The link between a welding robot's elbow and wrist. Datum: centre of its rear face; x forward, y left, z up, mm.
- Rear hub: spigot 80; eight M6 at radius 55.5, ±7.5° and ±22.5° from top and bottom; 6 mm dowel at y=−52.
- Bend axis: x=453, along y. The wrist is 90 wide, radius 52, its nose 82 across; it swings ±135°.
- Bend reducer, seat y=−60: spigot 70, flange 90, eight M4 on 80.
- Bearing 60 x 78 x 10, y=55 to 65.
- Motor 60 square, 110 long, at x=303, lying along y. Its plate, 110 by 64, seats on y=−62: M4 at ±46, ±22. Belt tensioner: M4 at x=367, z=±11.
- Covers on both sides: M4 at (x,z) (99,0), (242,±39), (359,±39), (503,0).
- Wire clamps, left: M5 at (225,−13.5), (399,−34).
- An 8 mm wire bundle enters along x.
- Setting keys, 6 mm wide, at the zero of roll and bend: the elbow's slot is in its front face (x=−2) at z=0, from y=60 outward; the wrist's is on its top at x=453, from y=36 outward, with its floor at z=48.
- Bending at the rear: 330 N m peak.
- 300 a year; as light as possible.

Weight decides the material: A356, sand cast flat round a single core, then milled from five sides: rear, left, right, top and bottom.

The motor lies across the link, so I make the body 140 mm wide, with its side faces at y = ±70. Plate and motor then fit between them. Windows in both sides let motor and wires in, and the covers close them.

In front the body forks. The gap is 94 mm, 2 mm clear of the wrist on each side. Both seats of the bend axis are bored in one set-up, because two separately bored seats would load the bearings. The bearing's seat is 0.5 mm deeper than it needs, so that only the reducer places the wrist sideways.

Behind the body the link narrows to a neck, 62 mm outside and 38 to 40 mm inside, which frees the flange screws. Its section modulus is 19 cm³, so 330 N m gives 17 MPa. Two ribs from flange to body stiffen it.

CAD program (CadQuery, mm):

```python
"""Forearm. The origin lies on the roll axis, 187 mm behind the centre of the rear face: x here is the brief's x + 187; y and z are the same."""

import math
import cadquery as cq

PX, NX, PY, NY, PZ = (1, 0, 0), (-1, 0, 0), (0, 1, 0), (0, -1, 0), (0, 0, 1)
PITCH = {4: 0.7, 5: 0.8}  # ISO 261, coarse
CLEAR = {6: 6.6}


def facing(origin, out, x=PX):
    """A place on a face, with z pointing out of the metal."""
    return cq.Plane(origin=origin, xDir=x, normal=out)


def polar(r, angle):
    return r * math.cos(math.radians(angle)), r * math.sin(math.radians(angle))


def circle_of(pcd, count, start=0):
    return [polar(pcd / 2, start + 360 * k / count) for k in range(count)]


def grid(xs, ys):
    return [(x, y) for x in xs for y in ys]


def both(v):
    return -v, v


FOREARM = 640
LEAD = 0.5  # lead-in chamfer of seats
SLIP = 0.02  # on a hole or slot that slides over a dowel or key
KEY = 6  # at an axis' zero a slot in each of its two links takes one 6 mm setting key
BEND_BODY_D, BEND_CASE_AT, BEND_CASE_M = 70, circle_of(80, 8, 22.5), 4  # size 20
BEARING = (60, 78, 10)  # 61812
BEARING_SEAT = BEARING[1] + 0.02
BEND_CENTRES = 150
NOSE_R = 70
FLANGE_X, FOREARM_REAR, HALF_THICK, HALF_WIDE, CHEEK_R, FORK_HALF = (187, 203), 280, 45, 70, 55, 47
FORK_ROOT = [(530, 49), (570, 9)]  # x, z of the wedge that the wrist swings up to
NECK_R, NECK_BORE, RIB_Y = 31, 38, (29, 38)
WINDOW_HALF, ROOM_HALF = 31.5, 39
BEND_MOTOR_X = FOREARM - BEND_CENTRES
BEND_PLATE_Y = -62
HUB_AT = [polar(55.5, s + a) for s in (90, 270) for a in (-22.5, -7.5, 7.5, 22.5)]
FOREARM_BACK = facing((FLANGE_X[0], 0, 0), NX, PY)
HEAD_FLAT = 45.5  # inner edge of the milled seat under the flange screws
CHEEKS = [facing((0, -HALF_WIDE, 0), NY), facing((0, HALF_WIDE, 0), PY)]
COVER_AT = [(FOREARM_REAR + 6, 0), *grid((429, 546), both(39)), (FOREARM + 50, 0)]
PLATE_POCKET = (428, 584, 67, 6.5)  # x from and to, width, corner radius
BEND_PLATE = facing((BEND_MOTOR_X, BEND_PLATE_Y, 0), NY)
JACK_X = 64


def block(x0, x1, y0, y1, half, radius):
    """A block centred on z = 0, with its edges along y rounded."""
    return (
        cq.Workplane(origin=(x0, y0, -half))
        .box(x1 - x0, y1 - y0, 2 * half, centered=False)
        .edges("|Y")
        .fillet(radius)
    )


def drill(body, on, at, d, depth):
    return body.copyWorkplane(cq.Workplane(on)).pushPoints(at).hole(d, depth)


def tap(body, on, at, d, depth):
    """Cuts blind threads. The core hole goes three pitches deeper."""
    body = drill(body, on, at, d, depth)
    return drill(body, on, at, d - PITCH[d], depth + 3 * PITCH[d])


def keyway(on, start, end, depth):
    """A slot for a key, along the x of a face, from the centre of its round end out through an edge."""
    wide = KEY + SLIP
    return cq.Workplane(on).center((start + end) / 2, 0).slot2D(end - start + wide, wide).extrude(-depth)


def bore(on, steps):
    """A stepped bore: (diameter, depth from the face, lead-in chamfer) for each step."""
    profile, top = [(0, 0)], 0
    for d, depth, lead in steps:
        profile.append((d / 2 + lead, -top))
        if lead:
            profile.append((d / 2, -top - lead))
        profile.append((d / 2, -depth))
        top = depth
    profile.append((0, -top))
    section = cq.Plane(origin=on.origin, xDir=on.xDir, normal=on.yDir * -1)
    return cq.Workplane(section).polyline(profile).close().revolve(360, (0, 0, 0), (0, 1, 0))


def forearm_side():
    """The outline of the forearm's side: round at the back, flaring to the cheek."""
    r, big, rear, flare = HALF_THICK, CHEEK_R, FOREARM_REAR + HALF_THICK, 9
    x, z = polar(big, 90 + flare)
    knee = FOREARM + x - (z - r) / math.tan(math.radians(flare))
    return (
        cq.Workplane("XZ")
        .moveTo(rear, r)
        .threePointArc((rear - r, 0), (rear, -r))
        .lineTo(knee, -r)
        .lineTo(FOREARM + x, -z)
        .threePointArc((FOREARM + big, 0), (FOREARM + x, z))
        .lineTo(knee, r)
        .close()
    )


def fork_gap():
    (x0, z0), (x1, z1) = FORK_ROOT
    wedge = (
        cq.Workplane("XZ")
        .polyline([(x1 + 0.5, 0), (x1, z1), (x0 - 20, z0 + 20), (720, z0 + 20), (720, -z0 - 20), (x0 - 20, -z0 - 20), (x1, -z1)])
        .close()
        .extrude(60, both=True)
    )
    draft = (
        cq.Workplane("YZ")
        .workplane(offset=400)
        .polyline([(FORK_HALF, 0), (FORK_HALF + 2, 75), (-FORK_HALF - 2, 75), (-FORK_HALF, 0), (-FORK_HALF - 2, -75), (FORK_HALF + 2, -75)])
        .close()
        .extrude(400)
    )
    return wedge.intersect(draft)


def flange():
    """The rear flange, with draft on its front and the milled seats under the screws."""
    back, seat, crest = FLANGE_X[0] - 5, FLANGE_X[1], FLANGE_X[1] + 3
    edge = crest - HEAD_FLAT * math.tan(math.radians(1.2))
    side = (
        cq.Workplane("XZ")
        .polyline([
            (back, -80), (seat, -80), (seat, -HEAD_FLAT), (edge, -HEAD_FLAT), (crest, 0),
            (edge, HEAD_FLAT), (seat, HEAD_FLAT), (seat, 80), (back, 80),
        ])
        .close()
        .extrude(80, both=True)
    )
    return cq.Workplane("YZ").workplane(offset=FLANGE_X[0]).circle(NOSE_R).extrude(25).intersect(side)


def neck():
    return (
        cq.Workplane("XY")
        .polyline([(200, 0), (200, NECK_R + 10), (214, NECK_R), (262, NECK_R), (305, NECK_R + 8), (305, 0)])
        .close()
        .revolve(360, (0, 0, 0), (1, 0, 0))
        .edges(cq.selectors.NearestToPointSelector((214, 0, 0)))
        .fillet(12)
        .edges(cq.selectors.NearestToPointSelector((262, 0, 0)))
        .fillet(60)
    )


def rib():
    """A rib from the flange to the body."""
    y0, y1 = RIB_Y
    sections = [
        cq.Wire.makePolygon(
            [cq.Vector(x, y, h) for y, h in ((y0 - 1.5, 0), (y0, -z), (y1, -z), (y1 + 1.5, 0), (y1, z), (y0, z))],
            close=True,
        )
        for x, z in ((200, 45), (255, 39), (310, 40))
    ]
    return cq.Workplane(obj=cq.Solid.makeLoft(sections))


def forearm_casting():
    return (
        flange()
        .union(neck())
        .union(rib())
        .union(rib().mirror("XZ"))
        .union(forearm_side().extrude(HALF_WIDE, both=True))
        .cut(fork_gap())
    )


def forearm_core():
    core = (
        cq.Workplane("XZ")
        .polyline([(296, -18), (318, -ROOM_HALF), (528, -ROOM_HALF), (560, -6), (560, 6), (528, ROOM_HALF), (318, ROOM_HALF), (296, 18)])
        .close()
        .extrude(46, both=True)
        .edges("|Y")
        .fillet(8)
    )
    core = core.union(block(312, 520, -54, 54, ROOM_HALF - 1, 14))
    for y, bridge in zip(both(HALF_WIDE), ((420, 454), (396, 430))):  # windows, and a bridge between them
        core = core.union(block(297, bridge[0], y - 30, y + 30, WINDOW_HALF, 28))
        core = core.union(block(bridge[1], 526, y - 30, y + 30, WINDOW_HALF, 6))
    way = (
        cq.Workplane("XY")
        .polyline([(FLANGE_X[0] - 35, 0), (FLANGE_X[0] - 35, NECK_BORE / 2), (255, NECK_BORE / 2), (312, 28), (312, 0)])
        .close()
        .revolve(360, (0, 0, 0), (1, 0, 0))
    )
    return core.union(way)


forearm = forearm_casting().cut(forearm_core())

x0, x1, wide, radius = PLATE_POCKET
forearm = forearm.cut(block(x0, x1, -HALF_WIDE, BEND_PLATE_Y, wide / 2, radius))

forearm = (
    forearm
    .cut(bore(FOREARM_BACK, [(80, 4, LEAD)]))
    .cut(bore(facing((FOREARM, -HALF_WIDE, 0), NY), [(91, 10, 0), (BEND_BODY_D, 25, LEAD)]))
    # 0.5 deeper than the bearing, so that the reducer alone places the wrist
    .cut(bore(facing((FOREARM, HALF_WIDE, 0), PY), [(BEARING_SEAT, 15.5, LEAD), (72, 25, 0)]))
)

forearm = drill(forearm, FOREARM_BACK, HUB_AT, CLEAR[6], 20)
# reamed for a dowel; the drilled hole goes 2 deeper
forearm = drill(forearm, FOREARM_BACK, [(-52, 0)], 6 + SLIP, 8)
forearm = drill(forearm, FOREARM_BACK, [(-52, 0)], 6 + SLIP - 0.3, 10)
for cheek in CHEEKS:
    forearm = tap(forearm, cheek, COVER_AT, 4, 9)
forearm = drill(forearm, facing((FOREARM, -HALF_WIDE + 10, 0), NY), BEND_CASE_AT, BEND_CASE_M, 14)
forearm = drill(forearm, BEND_PLATE, grid(both(46), both(22)), 4, 16)
forearm = tap(forearm, BEND_PLATE, grid(both(JACK_X), both(11)) if False else grid([JACK_X], both(11)), 4, 8)
forearm = tap(forearm, CHEEKS[1], [(412, 13.5), (586, 34)], 5, 8)

forearm = forearm.cut(keyway(FOREARM_BACK, 65, 76, 4))
forearm = forearm.cut(keyway(facing((FOREARM, 0, CHEEK_R), PZ, NY), -58, -42, 7))

result = forearm
```
